- Holds a drone rotor's shaft in its lower bearing, a 6004. All the rotor's lift, up to 530 N, passes through this piece into the bearing's inner ring.
- The shaft is 20 mm and ends 0.5 mm inside the ring's lower face. It is tapped M8 on its axis.
- The inner ring's flat reaches 27 mm diameter; beyond it lie the seal and the standing outer ring.
- An electronics case hangs 7 mm below the ring's face. Nothing that turns may touch it.
- Turns at up to 2,250 rpm, in damp and dusty air.
- 240 a year.

Seven millimetres have to hold both the disc and the head of its screw. A raised head won't fit, so the disc is 6 mm thick and countersunk at 90 degrees for an M8 screw, whose head ends flush. That leaves 1 mm to the electronics case.

The outside is 26 mm. It covers the inner ring from the shaft outward but stays off the seal and the outer ring. Because the shaft stops 0.5 mm short, the disc presses on the ring and not on the shaft's end. The screw therefore clamps the bearing, and the lift has a solid path.

The hole is 9 mm, with 1.5 mm of straight bore left above the countersink, so the cone doesn't run out to a sharp edge. Stainless 303 turns easily and needs only passivating against the damp. The disc is turned, countersunk, parted off and faced on the side that meets the bearing.

The model, in CadQuery:

```python
"""Retainer."""

import cadquery as cq

RETAINER_D = 26
RETAINER_T = 6
CLEAR = {3: 3.4, 4: 4.5, 5: 5.5, 6: 6.6, 8: 9}

RETAINER_PROFILE = [
    (CLEAR[8] / 2, 0),
    (RETAINER_D / 2, 0),
    (RETAINER_D / 2, -RETAINER_T),
    (9, -RETAINER_T),
    (CLEAR[8] / 2, 4.5 - RETAINER_T),
]

result = (
    cq.Workplane("XZ")
    .polyline(RETAINER_PROFILE)
    .close()
    .revolve(360, (0, 0, 0), (0, 1, 0))
)
```
